A lever in a hose coupling turns on this pin, which must stay put for life without any loose fastener. The lever's hub is 10 mm wide with a 6.2 mm hole. On each side stands an ear of glass-filled polypropylene with a 5.95 mm hole; measured from the middle of the hub, the ears run from 5.3 to 17 mm. The hub presses on the pin with up to 2.4 kN, square to its length. The coupling lives outdoors and is splashed with fertiliser. The pin goes in from either side, may stand up to 1 mm proud of each ear, and is needed 100,000 times a year.

Bending settles the material. If the ears react 3 mm inside their faces, the moment is 1.2 kN x (5.3 + 3 - 2.5) mm = 7.0 N m, or about 330 MPa in a 6 mm pin. Annealed 304 would yield; cold-drawn 304 wire, at 450 MPa proof stress, holds and resists the fertiliser.

The pin is cut from wire and cold formed. It is 35 mm long, so it stands 0.5 mm proud at each end. The plain part is 0.05 mm tight in the ears and free in the hub.

One end has 16 straight teeth, 6.4 mm over the crests, which bite about 0.2 mm a side into the plastic and stop the pin from turning or creeping out. They are 8.5 mm long and so end inside the first ear, clear of the hub. The other end has a 0.5 mm chamfer to find the holes.

CAD program (FreeCAD, mm):

```python
"""Pivot pin."""

import math

import FreeCAD as App
import Part
from FreeCAD import Vector

PIN_D, PIN_L, PIN_LEAD = 6, 35, 0.5
TEETH, TEETH_L, KNURL_D, TOOTH_H = 16, 8.5, 6.4, 0.35  # a rolled straight knurl, whose crests bite 0.2 a side into the first ear

lead = Part.makeCone(PIN_D / 2 - PIN_LEAD, PIN_D / 2, PIN_LEAD)
shank = Part.makeCylinder(PIN_D / 2, PIN_L - TEETH_L - PIN_LEAD, Vector(0, 0, PIN_LEAD))
pin = lead.fuse(shank)

knurl_points = []
for k in range(2 * TEETH):
    r = KNURL_D / 2 - TOOTH_H * (k % 2)
    a = math.pi * k / TEETH
    knurl_points.append(Vector(r * math.cos(a), r * math.sin(a), PIN_L - TEETH_L))

knurl = Part.Face(Part.makePolygon(knurl_points + knurl_points[:1])).extrude(Vector(0, 0, TEETH_L))

result = pin.fuse(knurl)
Part.show(result)
```
